Design the removable front of a 2U battery module. A like module may sit directly below, so it must come off straight forwards. Datum: middle of its face, case underside; x right, y back, z up, mm.
- A frame inside has cheeks with outer faces at x ±218.8 and front edges at y 1.2, which stop the panel.
- On each cheek a screw at y 28.5, z 7 has a shoulder 5 across and 3 long under its head.
- Tabs with M3 nuts at (±209.5, y 11), top z 78, take captive screws from above. These have heads 2.4 high, which may not stand out, and retainers for 5 mm holes.
- The cover begins at y 22.5, and so do the rack ears' tabs on its sides; below z 13.5 both leave the cheeks bare. Along the cover's top edge, lips reach forward to y 20.1 for x 5.5 to 200 on each side.
- Cooling air enters here; no 12.5 mm probe does.
- Height at most 88.1.
- 1,000 a year.

Straight removal rules out a hinge. Each side has a lug near the bottom with a fork open to the rear, 5.8 mm high, which slides onto the 5 mm shoulder behind the screw's head. Two screws near the top corners of the face do the locking. They sit in dimples 2.4 mm deep, so their heads end flush.

The screws go in from the front, at x ±209.5, z 70, because a like module may sit directly above: at the 2U pitch of 88.9 mm only 2.9 mm stays free over the top edge, too little for a driver. This asks a change of the frame's designer: in place of the flat tabs at z 78, tabs that stand upright behind the dimples, with their fronts at y 8 and their M3 nuts at x ±209.5, z 70. The same captive screws then fit; without those tabs the panel has nothing to lock to.

The panel is a shallow pan of 1.2 mm DC01, 442 x 86 mm and 21.5 mm deep. Its sides pass the cheeks with 1 mm each, which centres it. Top and bottom edges step back to y 18 over most of their length; at the top that clears the cover's lips.

Air enters through 67 slots round each long edge, 3 mm wide with 3 mm webs. They run 6 mm down the face and 12 mm back, so the bends are folded through them and the middle of the face stays plain. Slots and dimples suit the turret punch; powder coat finishes it.

The model, in FreeCAD:

```python
"""Front panel. Its lugs are forks on the shoulders of the pivot screws, so that it comes off straight forward, within its own 2U."""

import FreeCAD as App
import Part
from FreeCAD import Vector

T = 1.2
BEND = 2 * T
SIDE = 220
HEIGHT = 86
CASE_Y = 22.5
PANEL_X, PANEL_Y, PANEL_WAIST = SIDE + 1, CASE_Y - 1, 18
SLOTS, SLOT_PITCH, SLOT_W, SLOT_DOWN, SLOT_BACK = 67, 6, 3, 6, 12
WAIST_X, CENTRE_TAB = 201.5, 8
PIVOT_Y = 28.5
PIVOT_Z = 7
LUG = 11
LUG_END = 32.5
SHOULDER_D = 5
LOCK_X, LOCK_Z, DIMPLE_D, DIMPLE_H = 209.5, 70, 7.5, 2.4
RETAINER = (5, 7, 3.8)
BOTH = (-1, 1)
LOCKS = [(s * LOCK_X, LOCK_Z) for s in BOTH]

X_AXIS, Y_AXIS, Z_AXIS = Vector(1, 0, 0), Vector(0, 1, 0), Vector(0, 0, 1)


def block(x, y, z):
    corner = Vector(min(x), min(y), min(z))
    return Part.makeBox(abs(x[1] - x[0]), abs(y[1] - y[0]), abs(z[1] - z[0]), corner)


def fillet(body, radius, axis, y):
    """Rounds the edges that run along the axis at that y."""
    edges = [
        e for e in body.Edges
        if abs(e.tangentAt(e.FirstParameter).dot(axis)) > 0.999
        and all(abs(v.Y - y) < 1e-5 for v in e.Vertexes)
    ]
    return body.makeFillet(radius, edges)


def emboss(body, point, y, d, high):
    """Raises a round flat top of that size backwards out of the sheet whose rear face is at y."""
    x, z = point
    raised = Part.makeCone(d / 2 + high, d / 2, high, Vector(x, y, z), Y_AXIS)
    hollow = Part.makeCone(d / 2 + high, d / 2, high, Vector(x, y - T, z), Y_AXIS)
    return body.fuse(raised).cut(hollow)


flat = PANEL_X - BEND

# the front with its top and bottom flanges
outer = fillet(block((-flat, flat), (0, PANEL_Y), (0, HEIGHT)), BEND, X_AXIS, 0)
inner = fillet(block((-flat, flat), (T, PANEL_Y), (T, HEIGHT - T)), T, X_AXIS, T)
panel = outer.cut(inner)

# the front with its end flanges
end_z = (BEND, HEIGHT - BEND)
outer = fillet(block((-PANEL_X, PANEL_X), (0, PANEL_Y), end_z), BEND, Z_AXIS, 0)
inner = fillet(block((T - PANEL_X, PANEL_X - T), (T, PANEL_Y), end_z), T, Z_AXIS, T)
panel = panel.fuse(outer.cut(inner)).removeSplitter()

# the forked lugs
end_x = (PANEL_X - T, PANEL_X)
lug_z = PIVOT_Z - LUG / 2
fork_y = PIVOT_Y - SHOULDER_D / 2 - 1
fork_w = SHOULDER_D + 0.8
lug = block(end_x, (BEND, LUG_END), (lug_z, lug_z + LUG))
lug = lug.cut(block(end_x, (fork_y, fork_y + LUG), (PIVOT_Z - fork_w / 2, PIVOT_Z + fork_w / 2)))  # under the screw's head
lug = fillet(lug, 1, X_AXIS, LUG_END)
lug = lug.fuse(block(end_x, (BEND, PANEL_Y), (lug_z, HEIGHT - T - 0.2))).removeSplitter()
panel = panel.fuse(lug).fuse(lug.mirror(Vector(0, 0, 0), X_AXIS)).removeSplitter()

# the waist
for s in BOTH:
    panel = panel.cut(
        block((s * CENTRE_TAB / 2, s * WAIST_X), (PANEL_WAIST, PANEL_Y), (HEIGHT - T, HEIGHT))
    )
panel = panel.cut(block((-WAIST_X, WAIST_X), (PANEL_WAIST, PANEL_Y), (0, T)))

# the dimples and their holes, in the face, where a driver reaches them under a like module
for lock in LOCKS:
    panel = emboss(panel, lock, T, DIMPLE_D, DIMPLE_H)
for x, z in LOCKS:
    panel = panel.cut(
        Part.makeCylinder(RETAINER[0] / 2, 4 * T, Vector(x, DIMPLE_H - 2 * T, z), Y_AXIS)
    )

# the slots
slots = []
for i in range(SLOTS):
    x = (i - (SLOTS - 1) / 2) * SLOT_PITCH
    for z in (0, HEIGHT):
        slots.append(
            block(
                (x - SLOT_W / 2, x + SLOT_W / 2),
                (-SLOT_BACK, SLOT_BACK),
                (z - SLOT_DOWN, z + SLOT_DOWN),
            )
        )
panel = panel.cut(slots)

result = panel.removeSplitter()
Part.show(result)
```
